Two of these cross a drone's tail boom and carry its stabiliser. The boom is a thin carbon tube of 140 mm, sleeved to 144 mm where each part passes through both walls; the holes are drilled to suit, 0.1 mm wider than the part, which is bonded in them and so can't turn with its screws. On either side a flat cheek, 5 mm thick, stands against the sleeve with its inner face 72 mm from the boom's axis. A removable M6 screw through a 6.6 mm hole holds it. Each end carries up to 1.1 kN up or down. The cheeks must be tightened without squeezing the tube. The place is 8.5 m behind the wing, so every gram counts in the balance. Air falls to -70 C; four are needed a year.

Tightening a through-bolt would pull the cheeks together and crush a carbon wall under 1 mm thick. A pin exactly as long as the gap, 144 mm, takes that clamping force itself: the cheeks seat on its ends and don't squeeze the tube.

I turn it from 7075-T6 bar. Steel would weigh almost three times as much, at the worst place for balance.

Each end is tapped M6 with 15 mm of full thread, 2.5 times the diameter, which suits aluminium that is undone now and then. At 12 mm in diameter the pin keeps 3 mm of metal round the thread. The load acts only about 4.5 mm outside the boom's wall, so 1.1 kN bends the tapped section to about 30 MPa. The diameter is therefore set by the thread, and by the pressure on the thin walls, rather than by bending. Both ends have a 0.5 mm chamfer to lead the pin through the holes.

CAD program (CadQuery, mm):

```python
"""Saddle pin."""

import cadquery as cq

REAR_BOOM = (140, 0.8)
SADDLE_PIN = (12, 6)
SADDLE_HALF = REAR_BOOM[0] / 2 + 2
PITCH = {3: 0.5, 4: 0.7, 5: 0.8, 6: 1, 8: 1.25}


def turned(*profile):
    """Half a section (radius, z) revolved about z."""
    return cq.Workplane("XZ").polyline(profile).close().revolve(360, (0, 0, 0), (0, 1, 0))


def tapped(thread, depth):
    """A blind tapped hole that goes down from z = 0."""
    core = (thread - PITCH[thread]) / 2
    floor = -depth - 3 * PITCH[thread]
    return turned((0, 0), (thread / 2, 0), (thread / 2, -depth), (core, -depth), (core, floor), (0, floor - 0.6 * core))


size = SADDLE_PIN
half = SADDLE_HALF

diameter, thread = size
hole = tapped(thread, 2.5 * thread).translate((0, 0, half))

result = (
    cq.Workplane("XY")
    .circle(diameter / 2)
    .extrude(half, both=True)
    .edges("%CIRCLE and (<Z or >Z)")
    .chamfer(0.5)
    .cut(hole)
    .cut(hole.mirror("XY"))
)
```
